Upper bearing for a steering servo's output shaft, 200,000 a year, at a toy-trade price.

Take z 0 at the bearing's lower face. The shaft is hardened, ground steel, Ø4.98. It swings up to ±90° at no more than 72 rpm and pushes sideways with 40 N at worst. Just below z 0 a Ø7.6 steel shoulder on the shaft comes up against the bearing when the shaft is pulled. Two more features of the shaft reach up to z 0.1, or 0.2 when it is pulled: a Ø5.1 step above the shoulder and, outside the bearing, a stop lug that sweeps round from radius 4.1 outward.

The seat is a plain Ø7.91 hole in a glass-filled nylon cover, from z 0.3 to 2.0, with a 0.3 chamfer at its mouth. The bearing is pushed in from below and must neither turn nor drop out. Above the seat, the cover has a Ø5.2 hole for the shaft. Nobody will lubricate it after assembly, and some dust gets to it.

The speed is low and the load modest: 40 N over 5 × 1.7 mm is 4.7 MPa. Oil-filled sintered bronze carries that without service and costs less than a ball bearing.

Pressing powder round a core rod allows any outline along the axis, so the outside gets a straight knurl at no extra step. It has 24 ridges, Ø8.0 over the crests and Ø7.8 at the roots. In the Ø7.91 seat the crests bite into the nylon, which stops turning and holds the bush in.

The bore is Ø5.0, for 0.02 of running play. Its lower mouth has a 0.3 chamfer to guide the shaft in and to clear the Ø5.1 step; the flat face around it takes the shoulder's thrust. The upper end steps in to a short cone for pressing. A flat land is left around that cone, so the upper punch has no feather edge.

The lower punch has none either. A chamfer that ran out at the bore with no land would leave the punch a 45° edge against the core rod that would soon chip. So the chamfer runs from Ø5.9 at the face to Ø5.3 at z 0.3, with a flat 0.15 wide from there to the bore. That still clears the shaft's step and keeps the 1.7 of bearing length.

The model, in CadQuery:

```python
"""Output bush. Oiled bronze, 5 x 8, knurled by its die; both lead-ins end in a land, so that neither punch has a feather edge."""

import math
import cadquery as cq

LEAD_IN = 0.3
SPLINE_D = 5.0
JOURNAL_D = SPLINE_D
BUSH_D, BUSH_H, BUSH_LAND = 8.0, 2.0, 0.3
BORE_LAND = 0.15  # flat between the bore and its chamfer
BUSH_RIDGES = 24
BUSH_ROOT_D = 7.8


def polar(r, degrees):
    return r * math.cos(math.radians(degrees)), r * math.sin(math.radians(degrees))


def knurl_outline(crest, root, ridges):
    """A straight knurl with narrow crests."""
    step = 360 / ridges
    points = [polar(d / 2, step * (k + part)) for k in range(ridges) for d, part in ((crest, -0.1), (crest, 0.1), (root, 0.35), (root, 0.65))]
    return cq.Workplane("XY").polyline(points).close()


def bore_lead_in(x, y, z, diameter, size, way):
    """The cone that chamfers a bore's mouth at z; the bore runs on from there up (way 1) or down (-1)."""
    return cq.Solid.makeCone(diameter / 2 + size, diameter / 2, size, cq.Vector(x, y, z), cq.Vector(0, 0, way))


step, land_r = LEAD_IN / 2, BUSH_D / 2 - BUSH_LAND
bush = (
    knurl_outline(BUSH_D, BUSH_ROOT_D, BUSH_RIDGES)
    .extrude(BUSH_H - step)
    .union(cq.Workplane(obj=cq.Solid.makeCone(land_r, land_r - step, step, cq.Vector(0, 0, BUSH_H - step))))
    .faces(">Z")
    .workplane()
    .hole(JOURNAL_D)
    .cut(cq.Workplane(obj=bore_lead_in(0, 0, 0, JOURNAL_D + 2 * BORE_LAND, LEAD_IN, 1)))
)

result = bush
```
